A toy robot's chest has a glowing blue arc, lit from behind by two lamps. This is the piece that the child sees.
- It lies in a groove of the chest: radius 37.3 mm about the arc's centre, reaching 63.5° to each side of the top, with round ends. The groove is 7.5 to 7.8 mm wide and 0.8 mm deep, in a surface that curves back toward the sides.
- Two 3 mm lamps shine through 5.4 mm holes at 26° to each side.
- The groove's floor has a round hole of 2.53 mm at the top, and one at 52° to each side that is 2.64 mm high and 0.6 mm longer across the chest.
- The light must show along the arc, not as two dots only.
- No sharp edges; it must stay on in a 0.85 m drop.
- 100,000 a year.

The piece has to carry light sideways from two lamps, so it is a solid band of SAN, and not a thin cover. SAN is clear, stiff and cheap to injection mould; here it is tinted and has a light-scattering additive, so that it is milky blue. A clear band wouldn't do the job: light that enters its back from air is bent to within 40° of square (SAN's index is 1.57) and leaves through the front, at most 3.1 × tan 40° = 2.6 mm to the side. The child would see two spots of about 11 mm, 33 mm apart. In the milky band, light is scattered to all sides. What then runs within 40° of square to the back, the front or a side wall can leave, but the other 1 − 2 × (1 − cos 40°) = 53% runs on along the band until it is scattered again. A moulded sample, lit in the chest, must still show how far the glow reaches; if the middle or the ends stay dark, the arc needs more lamps. The band is about 3.1 mm thick: 0.7 mm lies in the groove and 2.4 mm stands proud, where it can be seen from the side.

It is 6.9 to 7.3 mm wide, which leaves about 0.4 mm to the groove's lower wall and 0.3 mm to its upper wall at the top, and 0.1 mm to each wall at the ends. A band 0.3 mm wider, and so 0.15 mm longer at each end, would be up to 0.1 mm too wide for the groove at the ends, with no room for shrinkage or scatter. The outer edges are rounded by 1.5 mm for small hands.

Three pegs of about 2.4 mm hold it for gluing. The middle one sets its place; the outer two stand in the long holes, which take up the difference in shrinkage between band and chest. The middle peg is the longest, and widens up to its root. It is 2.44 mm thick there, 0.09 mm less than its hole; drawn like the outer two it would be 2.59 mm, 0.06 mm more than the hole, and the band couldn't lie down. The back follows the curve of the chest. At the top and at both ends it is cut off blunt, because the curve would otherwise run out to a feather edge that chips.

The model, in FreeCAD:

```python
"""Chest arc. The origin lies in the chest's middle, 57.8 mm under the arc's centre; z points up and the chest faces -y. The seam between the chest's front and back halves is at y = 0."""

import math
import FreeCAD as App
import Part
from FreeCAD import Vector


def spot(r, angle, about=(0, 0)):
    return about[0] + r * math.cos(math.radians(angle)), about[1] + r * math.sin(math.radians(angle))


def symmetric(half):
    """An outline from its right half, whose first and last points may lie on the middle."""
    return (*half, *((-u, v) for u, v in half[::-1] if u))


DRAFT = 0.6
SKIN_DRAFT = 2.5  # sculpted walls lean in from their seam
GAP = 0.1  # between pieces that lie on each other
PEG = 2.6  # nominal diameter of the glued pegs
TORSO = ((-25.5, 4, 3, 2.2), (-24.5, 17, 14, 2.4), (-20, 25.5, 22.5, 2.6), (-11, 30, 29, 2.6), (0, 33.5, 33, 2.4), (14, 36.3, 36.2, 2.2),
         (22, 33.8, 36.8, 2.1), (28, 34.3, 39, 2), (39, 40.3, 45, 2), (53, 45, 49.5, 2), (76, 47, 50.5, 2.05), (90, 46, 47.3, 2.1),
         (98, 42.5, 40.3, 2.2), (102, 31.5, 29, 2.1), (104, 12, 11, 2))
ARC, ARC_R, ARC_W, ARC_SPAN = (0, 57.8), 37.3, 7.6, 63.5
ARC_PEGS = tuple(spot(ARC_R, 90 + a, ARC) for a in (-52, 0, 52))
ARC_BACK = symmetric(((0, -38.8), (7, -39.5), (14, -40.7), (20, -39), (20, -30)))  # from above: the top of the arc and of its seat end blunt here


def FRONT(u, v, h): return Vector(u, -h, v)


def running(steps):
    """The running totals of steps, from 0."""
    totals = [0]
    for step in steps:
        totals.append(totals[-1] + step)
    return totals


def interval(totals, s):
    """The index of the step in which s lies."""
    return min(sum(total <= s for total in totals), len(totals) - 1) - 1


def even(rows, count):
    """Rows at even steps, on curves that pass through the given ones and never overshoot them."""
    steps = [math.hypot(b[0] - a[0], max(abs(v - u) for u, v in zip(a[1:4], b[1:4]))) for a, b in zip(rows, rows[1:])]
    rates = [[(v - u) / h for u, v in zip(a, b)] for a, b, h in zip(rows, rows[1:], steps)]
    slopes = [rates[0], *([2 * p * q / (p + q) if p * q > 0 else 0 for p, q in zip(a, b)] for a, b in zip(rates, rates[1:])), rates[-1]]
    ends, out = running(steps), []
    for i in range(count):
        s = i * ends[-1] / (count - 1)
        k = interval(ends, s)
        t, h = (s - ends[k]) / steps[k], steps[k]
        out.append([(1 + 2 * t) * (1 - t) ** 2 * a + t * (1 - t) ** 2 * h * p + t * t * (3 - 2 * t) * b + t * t * (t - 1) * h * q
                    for a, b, p, q in zip(rows[k], rows[k + 1], slopes[k], slopes[k + 1])])
    return out


def arch(row, count=14):
    """Points of one half section: at height v it spans u0 to u1 and stands `high` over the seam at `crest`; n0 and n1 say how full its flanks are (2: an ellipse). It runs one point past the seam."""
    v, u0, u1, high, crest, n0, n1 = row
    slope, fine, points = math.tan(math.radians(SKIN_DRAFT)), [], []
    for k in range(201):
        t = k * math.pi / 200
        half, n = (u0 - crest, n0) if k < 100 else (u1 - crest, n1)
        r = (abs(math.cos(t)) ** n + abs(math.sin(t)) ** n) ** (-1 / n)
        h = high * r * math.sin(t)
        fine.append((crest + (half - math.copysign(slope * h, half)) * r * abs(math.cos(t)), h))
    run = running(math.dist(a, b) for a, b in zip(fine, fine[1:]))
    for k in range(count + 1):
        s = run[-1] * k / count
        i = interval(run, s)
        points.append([a + (b - a) * (s - run[i]) / (run[i + 1] - run[i]) for a, b in zip(fine[i], fine[i + 1])])
    past = [(u + 2 * way * slope * h, -h) for (u, h), way in ((points[1], -1), (points[-2], 1))]
    return [(u, v, h) for u, h in (past[0], *points, past[1])]


def skin(rows, grow=0.0, count=24):
    """A smooth half body lofted through rows, its surface moved out by grow (in, if negative)."""
    grid = [[FRONT(*p) for p in arch(row)] for row in even(rows, count)]
    last, wide, wires = count - 1, len(grid[0]) - 1, []

    def normal(i, j):
        return (grid[min(i + 1, last)][j] - grid[max(i - 1, 0)][j]).cross(grid[i][min(j + 1, wide)] - grid[i][max(j - 1, 0)]).normalize()

    out = grow * math.copysign(1, normal(count // 2, wide // 2).dot(FRONT(0, 0, 1)))
    for i, line in enumerate(grid):
        points = [p + normal(i, j) * out for j, p in enumerate(line)]
        if i in (0, last):  # the end sections stay flat
            square = (line[wide // 2] - line[0]).cross(line[wide] - line[0]).normalize()
            level = sum(p.dot(square) for p in points) / len(points)
            points = [p + square * (level - p.dot(square)) for p in points]
        curve = Part.BSplineCurve()
        curve.interpolate(Points=points, Parameters=[float(k) for k in range(wide + 1)])
        wires.append(Part.Wire([curve.toShape(), Part.LineSegment(points[-1], points[0]).toShape()]))
    return Part.makeLoft(wires, True, False, False, 8)


def post(at, d, h0, h1, draft=DRAFT):
    """A round pin, boss or hole of diameter d at h0, drafted up to h1."""
    return Part.makeCone(d / 2, d / 2 - (h1 - h0) * math.tan(math.radians(draft)), h1 - h0, FRONT(*at, h0), FRONT(0, 0, 1))


def behind(h=0.0):
    """All that lies behind the seam."""
    return Part.makeBox(300, 90, 400, Vector(-150, -h, -150))


def torso_skin(grow=0.0):
    return skin(tuple((z, -w, w, front, 0, n, n) for z, w, front, n in TORSO), grow, 36)


def arc_band(grow, h0, h1, draft):
    """A drafted band along the arc, with round ends."""
    w0 = ARC_W / 2 + grow
    w1 = w0 - (h1 - h0) * math.tan(math.radians(draft))

    def sweep(angle, inner, outer, about, turn):
        section = ((inner * w0, h0), (outer * w0, h0), (outer * w1, h1), (inner * w1, h1))
        points = [FRONT(*spot(ARC_R + r, angle, ARC), h) for r, h in section]
        face = Part.Face(Part.makePolygon(points + points[:1]))
        return face.revolve(FRONT(*about, 0), FRONT(0, 0, 1), turn)

    start, end = 90 - ARC_SPAN, 90 + ARC_SPAN
    band = sweep(start, -1, 1, ARC, 2 * ARC_SPAN)
    caps = [sweep(start, -1, 0, spot(ARC_R, start, ARC), 180), sweep(end, 0, 1, spot(ARC_R, end, ARC), 180)]
    return band.fuse(caps).removeSplitter()


def behind_arc(gap=0.0):
    points = [Vector(u, v - gap, 92) for u, v in ARC_BACK]
    curve = Part.BSplineCurve()
    curve.interpolate(points[7:] + points[:3])
    outline = Part.Wire([curve.toShape(), *Part.makePolygon(points[2:8]).Edges])
    return Part.Face(outline).extrude(Vector(0, 0, 9))


def make_chest_arc():  # in milky blue SAN, which scatters the lamps' light
    arc = torso_skin(2.4).common(arc_band(-0.05, 20, 55, DRAFT))  # clears the groove by 0.1 on each side at the ends
    front = max((face for face in arc.Faces if isinstance(face.Surface, Part.BSplineSurface)), key=lambda face: face.Area)
    arc = arc.makeFillet(1.5, front.Edges)
    pegs = [post(at, PEG - less, 36, 55, -DRAFT) for at, less in zip(ARC_PEGS, (0.15, 0.3, 0.15))]  # the middle peg is the longest and widens most
    room = torso_skin(GAP - 0.8).fuse(behind_arc(GAP)).cut(pegs)
    return arc.cut(room).cut(behind(30.4))  # blunt ends


result = make_chest_arc()
Part.show(result)
```
